We need the pivot on which a robot's driven wheel steers, 240 a year. Heights are from the seat on the wheel fork's crown, upward.

- Crown: a round socket, 46 mm across and 2 mm deep. Four M4 screws rise through it at (±16, ±9).
- Steering gear: 28 mm bore, from 12 to 22 mm. The same screws thread into it, and a 4 mm dowel 18.5 mm from the axis clocks it.
- Seal: a V-ring for a 46 mm shaft, between 2 and 7 mm. The deck's hole there is 48 mm.
- Two 25 × 37 × 7 bearings, undersides at 25 and 65 mm, with a sleeve between; above them an M25x1.5 nut, 7 mm high.

The wheel's 6 mm cable runs up the axis and twists 90 degrees each way; its 11 mm plug must pass. The floor is 183 mm below the seat. There the tyre brings up to 120 N sideways and 150 N upward, with knocks of three times that. Indoors, dusty.

The sideways force governs. At the lower bearing's middle its lever is 183 + 28.5 = 211.5 mm, so the moment is 25.4 N m. A 25 mm shaft with a 16 mm bore has a section modulus of 1,277 mm³, which gives 20 MPa, or 60 MPa in a knock. Aluminium 7075-T6 carries that easily, and the bore passes the plug with room for the cable to twist.

I turn it from bar in two set-ups. The flange is 45.94 mm across and 12 mm thick. It drops into the crown's socket, carries the seal, and is clamped between crown and gear by the four screws, which need only 4.5 mm clearance holes here and no tapped ones. The gear slips over a 27.96 mm seat, and a tight 3.97 mm hole holds its dowel.

That seat ends in the shoulder for the lower bearing. The nut then clamps rings and sleeve against it. A groove below the thread lets the threading tool run out. The whole piece is 80 mm high.

The model, in build123d:

```python
"""Kingpin. z = 0 is the floor; the seat on the crown, from which the brief counts, is at z = 183."""

from functools import cache
from build123d import *

CLEAR = {2.5: 2.9, 3: 3.4, 4: 4.5, 5: 5.5, 6: 6.6}  # ISO 273
KINGPIN_Z = 183
KINGPIN_FLANGE = 46
KINGPIN_BORE = 16
CROWN_BOLTS = [(x, y) for x in (-16, 16) for y in (-9, 9)]
GEAR_DOWEL_HOLE = 3.97
GEAR_DOWEL_R = 18.5
GEAR_Z = (195, 205)
GEAR_SEAT = 28
KINGPIN_BEARING, KINGPIN_BEARING_Z = (25, 37, 7), (208, 248)  # 6805
KINGPIN_TOP = KINGPIN_BEARING_Z[1] + KINGPIN_BEARING[2] + 8
DOWN = (Align.CENTER, Align.CENTER, Align.MAX)
CUT = Mode.SUBTRACT


def sunk(seats, depth):
    return [s * Pos(0, 0, -depth) for s in seats]


def drill(seats, d, depth, start=0):
    with Locations(*sunk(seats, start)):
        Cylinder(d / 2, depth, align=DOWN, mode=CUT)


def turn(*outline, mode=Mode.ADD):
    """Revolves an outline of (radius, height) about z."""
    with BuildSketch(Plane.XZ) as section:
        Polygon(*outline, align=None)
    revolve(section.sketch, Axis.Z, mode=mode)


@cache
def make_kingpin():
    r, bore, flange, shoulder = KINGPIN_BEARING[0] / 2, KINGPIN_BORE / 2, KINGPIN_FLANGE / 2 - 0.03, KINGPIN_BEARING_Z[0]
    top, gear = KINGPIN_TOP, GEAR_SEAT / 2 - 0.02  # the gear slips on and a dowel clocks it; M25x1.5 at the top
    with BuildPart() as part:
        turn((bore + 1, KINGPIN_Z), (flange - 0.5, KINGPIN_Z), (flange, KINGPIN_Z + 0.5), (flange, GEAR_Z[0]), (gear, GEAR_Z[0]), (gear, shoulder - 0.5), (gear - 0.3, shoulder), (r, shoulder),
             (r, top - 10), (r - 1.2, top - 10), (r - 1.2, top - 7), (r, top - 7), (r, top - 1), (r - 1, top), (bore + 1, top), (bore, top - 1), (bore, KINGPIN_Z + 1))
        drill([Pos(x, y, GEAR_Z[0]) for x, y in CROWN_BOLTS], CLEAR[4], GEAR_Z[0] - KINGPIN_Z)
        drill([Pos(0, GEAR_DOWEL_R, GEAR_Z[0])], GEAR_DOWEL_HOLE, GEAR_Z[0] - KINGPIN_Z)
    return part.part


result = make_kingpin()
```
